A robot's knee turns on a pin held at both ends in the aluminium walls of its thigh. At each end, one of these parts draws the wall against a shoulder on the pin. Measured from the wall's outer face, there is a round recess 22.6 mm across and 2 mm deep; an 11 mm hole in its floor takes the pin's end, which stops 0.1 mm below that floor. The pin is tapped M6 for a button-head screw with a 10.5 mm head, and the clamping force is about 5 kN. Nothing but the screw's head should stand out from the wall. Hands touch it, and it is undone for service; 120 a year.

This is a thick washer that must press on the wall and not on the pin. The pin stops 0.1 mm short of the recess floor, so a flat underside does that.

I make it 22 mm across, which drops into the recess with 0.3 mm all round, and 2 mm thick, which brings it flush. It bears on the ring between 11 and 22 mm: 5,000 / 285 = 18 MPa, gentle on aluminium. The screw's head is nearly as wide as the pin's hole, so the cap is loaded mostly in shear: 5,000 / (π × 11 × 2) = 72 MPa.

It is turned from 303 stainless bar, which cuts cleanly and needs no coating where hands and tools reach it. The hole is 6.6 mm, normal clearance for M6. A 0.6 mm chamfer breaks the outer edge.

The model, in CadQuery:

```python
"""Knee cap."""

import cadquery as cq

CLEARANCE = {2: 2.2, 2.5: 2.7, 3: 3.4, 4: 4.5, 5: 5.5, 6: 6.6}  # ISO 273
KNEE_CAP_D = 22
KNEE_CAP_T = 2

result = (
    cq.Workplane("XY", origin=(0, 0, -KNEE_CAP_T))
    .circle(KNEE_CAP_D / 2)
    .circle(CLEARANCE[6] / 2)
    .extrude(KNEE_CAP_T)
    .faces(">Z")
    .edges(cq.selectors.RadiusNthSelector(-1))
    .chamfer(0.6)
)
```
